Design the first reduction gear of a robot vacuum's wheel drive, turning on a fixed 2 mm steel pin between two seats 7.7 mm apart. From the lower seat, a brass motor pinion (13 teeth, module 0.5, shift +0.3) spans −0.25 to 3.95 mm at 13.5 mm centre distance, and the next gear, acetal with 42 teeth of module 0.6 and shift −0.3, spans 4.35 to 7.35 mm at 17.1 mm; that gear's own pinion, 10.9 mm across its tips, passes beside the lower level. It must give 3.15:1 and then 2.8:1, take 69 mN m at stall and 2,060 rpm free in grease, both ways, for 300,000 modules a year.

Two ratios on one pin call for a compound gear: 41 teeth of module 0.5 below, 15 of module 0.6 above. It is moulded in one piece of unfilled PA6, because the gear it drives is acetal, and unlike plastics wear each other less.

- The large wheel is 21.2 mm across and 3 mm wide. It clears the neighbouring pinion by 1 mm.
- At stall its teeth carry 69 / 10.25 = 6.7 N, and the small ones 69 / 4.5 = 15 N, hence the larger module there.
- The web is 1.6 mm thick and cored from both sides, close to the 1.4 mm rim, so that the gear cools evenly and stays round.
- The small teeth stand on a collar, which supports their roots.
- The bore is 2.15 mm on the 2 mm pin. The gear is 7.4 mm long, which leaves 0.3 mm of end play.

The part in CadQuery (millimetres):

```python
"""First gear. Its axis is z, and the lower seat, from which the brief measures, lies at z = 33.05."""

from math import acos, asin, cos, degrees, hypot, pi, radians, sin, sqrt, tan
import cadquery as cq

DRAFT = 1
WHEEL, PINION = (0.5, 41), (0.6, 15)                            # module, count
SHIFT, BACKLASH, PRESSURE_ANGLE = 0.3, 0.12, 20                 # the pinions are shifted out, the wheels in
ROOT_FILLET = 0.4                                               # in modules
GEAR_Z = (40.6, 36.4, 33.4)                                     # pinion's end, the wheel's face on that side, its other face
GEAR_HUB_WALL = 1.5
GEAR_HUB_RISE = 0.2
GEAR_RIM = 1.4
GEAR_WEB = 1.6
COLLAR_OVER, COLLAR_DRAFT = 0.7, 10                             # beyond the pinion's tips
PIN_DIAMETER = 2
PIN_PLAY = 0.15
LEAD_IN = 0.3                                                   # the chamfer at the mouth of the bore


def polar(r, angle):
    return (r * cos(radians(angle)), r * sin(radians(angle)))


def slope(angle):
    return tan(radians(angle))


def post(r, z0, z1, draft=DRAFT):
    """A round boss or core pin, r at its root z0, that narrows toward z1."""
    height = abs(z1 - z0)
    return cq.Workplane(obj=cq.Solid.makeCone(
        r, r - height * slope(draft), height, cq.Vector(0, 0, z0), cq.Vector(0, 0, z1 - z0)))


def root_radius(module, count, shift):
    return module * (count / 2 - 1.25 + shift)


def teeth(module, count, shift, z):
    """An involute spur gear with filleted roots and a tooth on x; each gear gives half of the backlash."""
    pitch, alpha, blend = module * count / 2, radians(PRESSURE_ANGLE), module * ROOT_FILLET
    base, tip, root = pitch * cos(alpha), pitch + module * (1 + shift), root_radius(module, count, shift)
    involute = lambda r: tan(acos(min(base / r, 1))) - acos(min(base / r, 1))
    thick = module * (pi / 2 + 2 * shift * tan(alpha)) - BACKLASH / 2
    half = lambda r: degrees(thick / (2 * pitch) + involute(pitch) - involute(r))
    # the fillet meets the involute, or else the radial flank under the base circle
    centre = root + blend
    if centre > hypot(base, blend):
        foot, toe = hypot(base, sqrt(centre ** 2 - base ** 2) - blend), half(centre) + degrees(blend / base)
    else:
        foot, toe = sqrt(centre ** 2 - blend ** 2), half(base) + degrees(asin(blend / centre))
    radii = [foot + (tip - foot) * k / 6 for k in range(7)]
    edges = []
    for k in range(count):
        on = lambda r, angle: cq.Vector(*polar(r, 360 * k / count + angle), z)
        along = lambda angle: cq.Vector(*polar(1, 360 * k / count + angle + 90), 0)
        edges += [
            cq.Edge.makeTangentArc(on(root, -toe), along(-toe), on(foot, -half(foot))),
            cq.Edge.makeSpline([on(r, -half(r)) for r in radii]),
            cq.Edge.makeThreePointArc(on(tip, -half(tip)), on(tip, 0), on(tip, half(tip))),
            cq.Edge.makeSpline([on(r, half(r)) for r in radii[::-1]]),
            cq.Edge.makeTangentArc(on(root, toe), along(toe) * -1, on(foot, half(foot))),
            cq.Edge.makeThreePointArc(on(root, toe), on(root, 180 / count), on(root, 360 / count - toe)),
        ]
    return cq.Workplane("XY", origin=(0, 0, z)).add(cq.Wire.assembleEdges(edges)).toPending()


def make_first_gear():
    """The wheel with the pinion of the next mesh on one side, and a web cored from both sides."""
    (module, count), (next_module, next_count), (z0, z1, z2) = WHEEL, PINION, GEAR_Z
    bore = (PIN_DIAMETER + PIN_PLAY) / 2
    rim, recess = root_radius(module, count, -SHIFT) - GEAR_RIM, (z1 - z2 - GEAR_WEB) / 2
    hub_end = z2 - GEAR_HUB_RISE

    gear = (
        teeth(module, count, -SHIFT, z2).extrude(z1 - z2)
        .cut(post(rim, z1, z1 - recess))
        .cut(post(rim, z2, z2 + recess))
    )
    # the pinion's teeth stand on a collar, which buttresses them
    collar = next_module * (next_count / 2 + 1 + SHIFT) + COLLAR_OVER
    gear = (
        gear.union(post(collar, z1 - recess, z1, COLLAR_DRAFT))
        .union(teeth(next_module, next_count, SHIFT, z1).extrude(z0 - z1))
        .union(post(bore + GEAR_HUB_WALL, z2 + recess, hub_end))
    )
    hole = (
        cq.Workplane("XZ")
        .polyline([
            (0, hub_end),
            (bore + LEAD_IN, hub_end),
            (bore, hub_end + LEAD_IN),
            (bore, z0),
            (0, z0),
        ])
        .close()
        .revolve(360, (0, 0, 0), (0, 1, 0))
    )
    return gear.cut(hole)


result = make_first_gear()
```
